An insulated busbar must state its voltage, current and standards on its rear face, which ends up close against the breakers' wiring space.

What it has to satisfy:

- Print field of 40 × 12 mm.
- Rear face of the bar: flat and upright, 15.5 mm high, with the lowest 0.4 mm rounded. Measured from mid-length, the flat ends at x = 65.8.
- A second marking comes round the end and occupies the face beyond x = 65.
- A groove 0.2 mm wide and 0.1 mm deep runs up the face at x = 27.5 and may be covered.
- Nothing may stand more than 0.5 mm off the face.
- The surface is glass-filled polyamide, at up to 100 °C in the worst case.
- 200,000 a year.

With 0.5 mm of room, a printed film is the simple answer: white self-adhesive polyester, 0.1 mm thick. It lies flat over the 0.2 mm groove without needing a gap in the print.

The size follows from the print field plus a 1 mm margin at each end and 0.5 mm above and below, so 42 × 13 mm. That fits the 15.5 mm face with room for hand placement, and it can end at x = 65 where the other marking begins.

Corners have a 1.2 mm radius, because square ones catch and peel. The outline is a plain rounded rectangle, die-cut from the roll with a steel rule.

The part in build123d (millimetres):

```python
"""Rating label, drawn flat about its own middle, which goes at x = 44 on the bar, 8.3 above its underside."""

from build123d import *

LABEL_T = 0.1
LABEL_R = 1.2
RATING_SIZE = (42, 13)

with BuildPart() as film:
    with BuildSketch():
        RectangleRounded(*RATING_SIZE, LABEL_R)
    extrude(amount=LABEL_T)

result = film.part
```
